- The tread of a driven wheel with a motor inside it, on a truck that tows carts over dry, level concrete.
- The axle's centre must stand 82.5 mm above the floor.
- Rim, measured from the middle of the tread: an aluminium bed 140 mm across with a straight knurl, between two lips 146 mm across and 50 mm apart. Three grooves in the bed, 4 mm wide and 1.5 mm deep, lie 18 and 6 mm inboard and 6 mm outboard.
- Load: 850 N on the wheel, 18 N m peak torque either way, up to 6 km/h.
- The motor warms the rim. Its magnets are bonded in later, so the bare rim may be heated.
- The tyre need not come off the rim; the two are renewed together.
- 600 a year.

The tyre must grip, carry 850 N and never creep on a warm rim. Natural rubber grips dry concrete well and loses little energy in rolling, which suits a battery truck.

It is pressed and vulcanised straight onto the primed rim. At the bed, 18 N m is 18 / 0.07 = 257 N, spread over about 22,000 mm², so the bond is hardly loaded. The rubber also fills the three grooves and the knurl, which hold it sideways and in turning if the bond weakens with heat.

The axle height makes the tread 165 mm across, so the rubber is 12.5 mm thick over the bed. It fills the 50 mm between the lips, where the mould's two rings close. The rings part in the middle of the tread.

Shoulders of 7 mm radius leave a flat tread 36 mm wide and ease the scrubbing when the truck turns on the spot.

CAD program (FreeCAD, mm):

```python
"""Tyre. Vulcanised onto the rim, between its two lips and into its grooves.

z runs outward along the axle from the middle of the motor; the middle of the tread is at z = 10.
"""

import math

import FreeCAD as App
import Part
from FreeCAD import Vector

TYRE_D = 165
TYRE_W = 50
RIM_D = 140
RIM_LIP = 2
RIM_Z = 37  # the rim runs on bare inboard of the tyre, and sheds the motor's heat there
TYRE_Z, TYRE_R = RIM_Z - RIM_LIP - TYRE_W / 2, 7
KEY_D, KEY_W, KEY_Z = 137, 4, (-8, 4, 16)  # grooves that key the tyre to the rim, clear of the screw holes in the rim's two ends
TYRE_IN, TYRE_OUT = TYRE_Z - TYRE_W / 2, TYRE_Z + TYRE_W / 2
TYRE_BED = [(RIM_D / 2, TYRE_IN), *[(d / 2, z + k * KEY_W / 2) for z in KEY_Z for d, k in ((RIM_D, -1), (KEY_D, -1), (KEY_D, 1), (RIM_D, 1))], (RIM_D / 2, TYRE_OUT)]

# section in the XZ plane, with the tread's two corners rounded
shoulder = TYRE_D / 2 - TYRE_R
bulge = TYRE_R * math.sqrt(0.5)
inner_end = Vector(shoulder, 0, TYRE_IN)
outer_end = Vector(shoulder, 0, TYRE_OUT)
tread_in = Vector(TYRE_D / 2, 0, TYRE_IN + TYRE_R)
tread_out = Vector(TYRE_D / 2, 0, TYRE_OUT - TYRE_R)

bed = Part.makePolygon([inner_end, *[Vector(x, 0, z) for x, z in TYRE_BED], outer_end])
outer_round = Part.Arc(outer_end, Vector(shoulder + bulge, 0, TYRE_OUT - TYRE_R + bulge), tread_out).toShape()
tread = Part.LineSegment(tread_out, tread_in).toShape()
inner_round = Part.Arc(tread_in, Vector(shoulder + bulge, 0, TYRE_IN + TYRE_R - bulge), inner_end).toShape()
section = Part.Face(Part.Wire(bed.Edges + [outer_round, tread, inner_round]))

tyre = section.revolve(Vector(0, 0, 0), Vector(0, 0, 1), 360)

result = tyre
Part.show(result)
```
